The left wing of a light, film-covered drone ends in a raked tip, and this part is the tip's leading edge. Measure outward from the last rib's outer face, and fore and aft from the main spar's axis. The rib's section is 1,020 mm long, with its nose 406 mm ahead of the axis. The tip ends 454 mm out. Its trailing edge runs from 614 to 574 mm behind the axis and from 53 to 49 mm below it, and its surfaces run straight to those of a 360 mm section there.

Two carbon tubes of 8 mm come out spanwise, 30 mm below the axis: one 150 mm behind it that ends 301 mm out, the other 430 mm behind it that ends 436 mm out. Films of 0.05 mm, top and bottom, must be glued to the part, and its inner end is glued to the rib's outer face. Ground crew hold the wing here. Air load on the tip is about 25 N, in air down to -70 C. Two are needed a year.

The part has to close the wing's nose, anchor two films and sit on two tubes, with almost no load from the air. Solid rigid foam does that without skins or a mould, and a router cuts the double curve directly. The crew's hands load it more: 50 N over the rear tube's seat puts 50 / (8.2 x 20) = 0.3 MPa on it. So the foam must bear at least 0.6 MPa in compression, as PVC foam of 60 kg/m3 does. It doesn't bear the same pull at the very end, 28 mm beyond the seat's middle: if the seat alone held that, its edge would see 0.3 x (1 + 6 x 28 / 20) = 2.9 MPa. So a painted mark over the seat must show the crew where to hold, and nobody may lift the wing by the end beyond it.

The nose starts 1,018 mm ahead of the trailing edge at the rib, which brings it within 2 mm of the rib's own nose, and sweeps back along a parabola to 112 mm at the end. Behind it, top and bottom each have a land that follows the wing's surface. It is 30 mm wide fore and aft; square to its swept edge that leaves 18 mm at the rib and 12 mm at the end. The films are glued there and run on without a step. Between the lands the section is rounded, with its foremost point low, 20 to 40 percent of the way up.

The tubes enter blind holes of 8.2 mm, which leaves a bond line of 0.1 mm all round. Each hole runs 20 mm into the foam, measured on its axis. The holes are drilled in a jig, since both must line up with tubes already fixed in the ribs.

The model, in FreeCAD:

```python
"""Port tip bow. The curved leading edge of a raked tip, drilled for its two spars."""

import math
import FreeCAD as App
import Part
from FreeCAD import Vector

GLUE = 0.1
WING_SECTION = [(100, 0), (72, 7), (66, 8.2), (60, 9.1), (54, 9.75), (48, 10.2), (42, 10.5), (36, 10.6), (30, 10.5), (24, 10.1),
                (19, 9.45), (14, 8.4), (9, 6.9), (5, 5.1), (2, 3.1), (0.4, 1.3), (0, -0.1), (0.8, -1.2), (2.5, -1.6), (5, -1.65),
                (9, -1.4), (20, -0.65), (32, -0.1), (50, 0.55), (62, 0.9), (70, 0.9), (100, 0)]
SPAR_AT = (30, 5.2)  # the main spar's place in that section
WING_BLEND = 0.027
TIP_BLEND = 0.01
ROOT_CHORD, TIP_CHORD, TIP_AHEAD = 1750, 1020, 100
LOAD_RIB = 4
DIHEDRAL = 10
PLUG_HALF, WEDGE_APEX, PANEL_GAP = 112, 120, 1  # from where the axes of outer and centre spar cross to the break between the two panels; above the spar, where the faces of the break's wedge would meet
LEAN = math.radians(DIHEDRAL)
WEDGE_FACE = PLUG_HALF * math.cos(LEAN) + WEDGE_APEX * math.sin(LEAN)
SPAR_RISE = PLUG_HALF * math.sin(LEAN) + WEDGE_APEX * (1 - math.cos(LEAN))  # of the outer spar above the middle of its root section
JOINT_FACE = WEDGE_FACE + LOAD_RIB
OUTER_ROOT, OUTER_PITCH, OUTER_BAYS = JOINT_FACE + PANEL_GAP + LOAD_RIB / 2, 579, 12
OUTER_RIB_Y = [OUTER_ROOT + k * OUTER_PITCH for k in range(OUTER_BAYS + 1)]
RAKE, RAKE_CONE = 454, 360  # the films lie on a cone that would have this chord at the end
BOW_NOSE, BOW_FILM, BOW_LAND = (1018, 300, 112), (950, 640, 88), 30  # parabolas: at the root, fall along the first tangent, at the end; the films' lap
TIP_SPAR, TIP_SPARS, TIP_SPAR_Z, TIP_SPAR_SEAT = (8, 0.5), (-150, -430), -30, 20  # x from the main spar; how deep they lie in the bow


def spaced(first, last, count):
    return [first + (last - first) * k / (count - 1) for k in range(count)]


def left_of(d):
    return Vector(-d.y, d.x, 0)


def turning(corners, k):
    """The ways into and out of corner k, and the angle between them; to the right is positive."""
    a, b = (corners[k] - corners[k - 1]).normalize(), (corners[k + 1] - corners[k]).normalize()
    return a, b, math.atan2(b.cross(a).z, a.dot(b))


def rounding(corners, longest):
    """A radius for each corner, so large that the arcs nearly meet."""
    reach = [min(0.45 * (corners[k] - corners[j]).Length for j in (k - 1, k + 1)) for k in range(1, len(corners) - 1)]
    return [0, *(min(r, longest) / math.tan(abs(turning(corners, k)[2]) / 2) for k, r in enumerate(reach, 1)), 0]


def contour(corners, radii, start, end):
    """A clockwise run of straights and arcs: its first point, three for each arc, its last point."""
    def between(s):
        k = min(int(s), len(corners) - 2)
        return corners[k] + (corners[k + 1] - corners[k]) * (s - k)

    points = [between(start)]
    for k in range(int(start) + 1, math.ceil(end)):
        a, b, angle = turning(corners, k)
        radius = math.copysign(radii[k], angle)
        centre = corners[k] - a * (radius * math.tan(angle / 2)) - left_of(a) * radius
        points += [centre + left_of(d) * radius for d in (a, (a + b).normalize(), b)]
    return [*points, between(end)]


class Panel:
    """A flying surface along y, straight between its root and tip sections."""

    def __init__(self, root, tip, y0, y1, blend):
        self.root, self.tip, self.y0, self.y1, self.last = root, tip, y0, y1, len(root) - 1
        self.radii = rounding(tip, blend)

    def corners(self, y):
        return [a + (b - a) * ((y - self.y0) / (self.y1 - self.y0)) for a, b in zip(self.root, self.tip)]

    def skin(self, y, x):
        """Underside and top at x, on the rounded section."""
        run = contour(self.corners(y), self.radii, 0.1, self.last - 0.1)
        points = [run[0]]
        for k in range(1, len(run) - 1, 3):
            points += Part.Arc(*run[k:k + 3]).toShape().discretize(9)
        points.append(run[-1])
        found = [a.y + (b.y - a.y) * (x - a.x) / (b.x - a.x) for a, b in zip(points, points[1:]) if (a.x - x) * (b.x - x) <= 0 and a.x != b.x]
        return min(found), max(found)


def wing_corners(chord, ahead=0, up=0):
    return [Vector((SPAR_AT[0] - x) * chord / 100 + ahead, (z - SPAR_AT[1]) * chord / 100 + up, 0) for x, z in WING_SECTION]


OUTER = Panel(wing_corners(ROOT_CHORD, up=-SPAR_RISE), wing_corners(TIP_CHORD, TIP_AHEAD), OUTER_RIB_Y[0], OUTER_RIB_Y[-1], WING_BLEND * TIP_CHORD)
OUTER_ENDS = (OUTER_RIB_Y[0] - LOAD_RIB / 2, OUTER_RIB_Y[-1] + LOAD_RIB / 2)
TIP_END = OUTER.corners(OUTER_ENDS[1] + RAKE)[0] - wing_corners(RAKE_CONE)[0]
TIP = Panel(OUTER.corners(OUTER_ENDS[1]), wing_corners(RAKE_CONE, TIP_END.x, TIP_END.y), 0, RAKE, TIP_BLEND * RAKE_CONE)


def bow_x(curve, y):
    """Where one of a tip's curves crosses the station y."""
    (root, fall, end), share = curve, y / RAKE
    return TIP.corners(y)[0].x + root - fall * share - (root - fall - end) * share ** 2


BOW_BACK = (BOW_FILM[0] - BOW_LAND, BOW_FILM[1], BOW_FILM[2] - BOW_LAND)
TIP_SPAR_ENDS = [next(y for y in range(RAKE) if bow_x(BOW_BACK, y) < x) + TIP_SPAR_SEAT for x in TIP_SPARS]


def bow_section(y):
    """A land under each film, and a round nose between them."""
    back, edge, nose = (bow_x(curve, y) for curve in (BOW_BACK, BOW_FILM, BOW_NOSE))
    (back_low, back_high), (low, high) = TIP.skin(y, back), TIP.skin(y, edge)
    level = low + (high - low) * (0.2 + 0.2 * y / RAKE)  # of the nose
    points = [Vector(x, y, z) for x, z in ((back, back_high), (edge, high), (nose, level), (edge, low), (back, back_low))]
    edges = [Part.makeLine(points[0], points[1])]
    for land, shoulder in ((points[0], points[1]), (points[4], points[3])):
        onward = shoulder + (shoulder - land) * (0.5 * (nose - edge) / BOW_LAND)
        curve = Part.BezierCurve()
        curve.setPoles([shoulder, onward, Vector(nose, y, level + 0.5 * (onward.z - level)), points[2]])
        edges.append(curve.toShape())
    return Part.Wire([*edges, Part.makeLine(points[3], points[4]), Part.makeLine(points[4], points[0])])


def bow_body():
    return Part.makeLoft([bow_section(y) for y in spaced(0, RAKE, 13)], True, False, False, 8)


seat = TIP_SPAR[0] / 2 + GLUE
along = Vector(0, 1, 0)
result = bow_body()
for x, end in zip(TIP_SPARS, TIP_SPAR_ENDS):
    bore = Part.makeCylinder(seat, 2 * TIP_SPAR_SEAT, Vector(x, end - 2 * TIP_SPAR_SEAT, TIP_SPAR_Z), along)
    point = Part.makeCone(seat, 0, 0.6 * seat, Vector(x, end, TIP_SPAR_Z), along)
    result = result.cut(bore.fuse(point))

Part.show(result)
```
